- Inside an excavator's track beam, this piece takes the push of the spring that keeps the rubber track tight.
- Datum: the spring's axis, which runs along the beam.
- Beam walls: inner faces 63.65 mm to each side. Underside of the beam's top: 81.7 mm up. The beam is open below.
- The tensioner's ram bears on the front face with a shoulder 32 mm across. Its M16 stud goes through, and a nut is put on behind, from below.
- Load: the track's pull. It stays below 11.6 kN, at which the spring starts to give, and reaches 16.6 kN when a stone is caught in the track.
- Wet grit.
- 1,200 a year.

This is a short beam between two walls with the load in its middle. I make it from 12.7 mm S355 plate, laser cut, and weld it to both walls. It is 127.1 mm wide, which leaves 0.1 mm a side to slip it in.

It runs from 45 mm below the axis to 60 mm above, 105 mm in all. With the 17 mm stud hole taken off, 88 mm of plate carries the bending. Treated as simply supported, 16.6 kN over 127 mm gives 528 Nm and 223 MPa. The welded ends bring that down, and S355 yields at 355 MPa.

The plate stops short of the beam's top, since the walls alone can take the load. The corners have a 4 mm radius.

The model, in CadQuery:

```python
"""Thrust plate."""

import cadquery as cq

P6 = 6.35
P13 = 12.7
BEAM_W = 70
YOKE_BACK = -361
SLACKEN = 42
SPRING_FITTED = 220
TENSIONER_L = SPRING_FITTED + 10
THRUST_Y = YOKE_BACK + TENSIONER_L + SLACKEN

inside = BEAM_W - P6 - 0.1

result = (
    cq.Workplane("XZ")
    .workplane(offset=-THRUST_Y - P13)
    .moveTo(0, (60 - 45) / 2)
    .rect(2 * inside, 60 + 45)
    .extrude(P13)
    .edges("|Y")
    .fillet(4)
    .faces("<Y")
    .workplane(origin=(0, 0, 0))
    .hole(17)
)
```
